Please design the bottom side rail of our dryer cabinet; the same piece should fit left and right, 300 a year. It runs front to back between two posts, 30 mm square and 631 mm apart face to face, and is joined to them all round. Its underside is level with the posts' lower ends and lies on 12 mm thick castor pads.

Two levelling feet screw up through those pads, 138 mm from either post's face and 2.5 mm inboard of the posts' axis. Their M12 studs end 16 mm above the rail's underside, and rise further when the feet are wound up for wheeling.

The worst load comes with a chamber drawn forward. By estimate the front posts then carry 72% of the 215 kg: 215 × 9.81 × 0.72 / 2 = 760 N each, acting 153 mm ahead of the front foot. A pan for leaked water lies on top.

A closed section suits a rail that bends over its foot and must also swallow the foot's stud. I saw it from 304 square tube, 30 × 30 × 3 and 631 mm long, which matches the posts and needs no paint.

Each stud enters through a 20 mm hole in the lower wall only. The holes lie on the rail's axis and 138 mm from either end, so one part fits both sides. The stud stands 2.5 mm off that axis, and 10 − 6 − 2.5 leaves it 1.5 mm of air. Above its tip, 11 mm remain under the upper wall for winding up the foot. The holes also vent the tube while its ends are welded.

The section at the hole is the weakest. The moment there is 760 × 153 = 116 N m, and the modulus is about 1,300 mm³. That makes 89 MPa before counting any help from the pad, which 304 bears.

CAD program (FreeCAD, mm):

```python
"""Base rail, drawn on end: z runs along its axis from one end, and its lower wall faces -Y, here called FRONT."""

import FreeCAD as App
import Part
from FreeCAD import Vector

DEPTH = 711
PANEL_T = 12
SKIN_T = 8
TUBE = 30
TUBE_WALL = 3
TUBE_R = 4
BACK_Y = DEPTH - SKIN_T
POST_Y = (PANEL_T + TUBE / 2, BACK_Y - TUBE / 2)
MID_Y = sum(POST_Y) / 2
SIDE_LENGTH = POST_Y[1] - POST_Y[0] - TUBE
CASTOR_Y = 85
FOOT_OFFSET = 95
FOOT_PASSAGE = 20
FRONT = Vector(0, -1, 0)


def rounded_bar(width, radius, length):
    bar = Part.makeBox(width, width, length, Vector(-width / 2, -width / 2, 0))
    corners = [e for e in bar.Edges if e.BoundBox.ZLength > length / 2]
    return bar.makeFillet(radius, corners)


length = SIDE_LENGTH
holes = [(SIDE_LENGTH / 2 + s * (MID_Y - CASTOR_Y - FOOT_OFFSET), FRONT, FOOT_PASSAGE) for s in (-1, 1)]

member = rounded_bar(TUBE, TUBE_R, length)
member = member.cut(rounded_bar(TUBE - 2 * TUBE_WALL, TUBE_R - TUBE_WALL, length))
for z, way, d in holes:
    member = member.cut(Part.makeCylinder(d / 2, TUBE, Vector(0, 0, z), way))

result = member
Part.show(result)
```
